Three parallel shafts in a robot's forearm each take their turn from a motor gear of 24 teeth, module 1.5 and 20°, at 39 mm centres. Each shaft is Ø15 and has a key 5 mm wide and 25 long, 2 mm proud. From the rear face of the shaft's 6002 bearing, the key spans 19.5 to 44.5 mm, the motor gear's teeth span 36 to 48 mm, and a circlip sits at 48. Only the bearing's inner ring, about Ø20, may be touched. The next shaft, with an equal gear in the same plane, is 46.2 mm away. Peak torque is 18.3 N m and speed up to 515 rpm, in grease. With three in each robot, 1,200 are made a year.

At 39 mm centres the mate's 24 teeth leave 28 for this gear. Its tip is Ø45, so it clears the equal gear on the next shaft by 1.2 mm.

The teeth must run 36 mm behind the bearing. Rather than add a loose spacer, I give the gear a long Ø26 hub that fills the gap, so the circlip holds gear and bearing ring in one stack. The hub's first millimetre is reduced to Ø19, to touch the inner ring alone.

The long bore also covers the whole key. At peak the key takes 18.3 / 0.0075 = 2,440 N on 20 mm of straight flank, about 60 MPa. The hub leaves nearly 3 mm outside the keyway's corners and lies below the teeth's root, so a hob can pass. The nose can't hold the keyway, so I let the broach open it right through: the keyway reaches 9.8 mm from the axis, and the nose only 9.5. On a nose of Ø20, as wide as the ring, the corners would reach Ø20.2 and break out, and between them would stand a lip only 0.2 mm thick, which would harden through and could snap off into the bearing or the teeth. Outside the bore's chamfer, the Ø19 nose still has a face 1.5 mm wide for the ring. The gear is turned, broached and hobbed from 16MnCr5, case-hardened, and ground in the bore.

CAD program (CadQuery, mm):

```python
"""Shaft gear, about z, which runs to the rear; the rear face of the shaft's bearing lies at z = 471."""

import math
import cadquery as cq

FOREARM_LENGTH = 775
LEAD_IN = 0.5
KEY_WIDTH, KEY_IN_HUB = 5, 2.3
SPUR_MODULE, PRESSURE_ANGLE, FACE_WIDTH = 1.5, 20, 12
SOLID_BACKLASH = 0.04  # off each tooth of a small solid gear
SHAFT_GEAR_TEETH = 28
NOSE_X = -304
TRANSFER_X = -268


def polar(radius, angle):
    return radius * math.cos(math.radians(angle)), radius * math.sin(math.radians(angle))


def tooth_half_angle(module, teeth, radius):
    """Half the angle that an involute tooth spans at that radius."""
    pitch_r, pressure = module * teeth / 2, math.radians(PRESSURE_ANGLE)
    roll = math.acos(min(pitch_r * math.cos(pressure) / radius, 1))
    return math.degrees((math.pi * module / 2 - SOLID_BACKLASH) / (2 * pitch_r) + math.tan(pressure) - pressure - math.tan(roll) + roll)


def tip_d(teeth):
    return SPUR_MODULE * (teeth + 2)


def spur_gaps(teeth, z):
    """All that lies outside the teeth of a spur gear that has a tooth on +x."""
    pitch_r = SPUR_MODULE * teeth / 2
    root, tip = pitch_r - 1.25 * SPUR_MODULE, pitch_r + 1.1 * SPUR_MODULE
    start = max(root, pitch_r * math.cos(math.radians(PRESSURE_ANGLE)))

    def flank(radius, tooth, side):
        return polar(radius, 360 * tooth / teeth + side * tooth_half_angle(SPUR_MODULE, teeth, radius))

    outline = cq.Workplane("XY", origin=(0, 0, z)).moveTo(*flank(tip, 0, -1))
    for k in range(teeth):
        outline = (
            outline.lineTo(*flank(tip, k, 1))
            .threePointArc(flank(pitch_r, k, 1), flank(start, k, 1))
            .lineTo(*flank(root, k, 1))
            .lineTo(*flank(root, k + 1, -1))
            .lineTo(*flank(start, k + 1, -1))
            .threePointArc(flank(pitch_r, k + 1, -1), flank(tip, k + 1, -1))
        )
    return outline.close().moveTo(0, 0).circle(tip + 1).extrude(FACE_WIDTH)


NOSE = FOREARM_LENGTH + NOSE_X
STUB_D = 15
TRANSFER = FOREARM_LENGTH + TRANSFER_X
REAR = TRANSFER + FACE_WIDTH
BORE_R, NOSE_R, HUB_R, TIP_R = STUB_D / 2, 19 / 2, 26 / 2, tip_d(SHAFT_GEAR_TEETH) / 2

# The half section, with a lead-in on the square outside corners
blank = (
    cq.Workplane("XZ")
    .polyline([
        (BORE_R + LEAD_IN, NOSE),
        (NOSE_R, NOSE),
        (NOSE_R, NOSE + 1),
        (HUB_R - LEAD_IN, NOSE + 1),
        (HUB_R, NOSE + 1 + LEAD_IN),
        (HUB_R, TRANSFER),
        (TIP_R - LEAD_IN, TRANSFER),
        (TIP_R, TRANSFER + LEAD_IN),
        (TIP_R, REAR - LEAD_IN),
        (TIP_R - LEAD_IN, REAR),
        (BORE_R + LEAD_IN, REAR),
        (BORE_R, REAR - LEAD_IN),
        (BORE_R, NOSE + LEAD_IN),
    ])
    .close()
    .revolve(360, (0, 0), (0, 1))
)

# The keyway reaches past the nose and opens it right through, so that no thin lip is left to harden and snap off
keyway = cq.Workplane("XY").box(BORE_R + KEY_IN_HUB, KEY_WIDTH, FOREARM_LENGTH, centered=(False, True, False))

result = blank.cut(spur_gaps(SHAFT_GEAR_TEETH, TRANSFER)).cut(keyway)
```
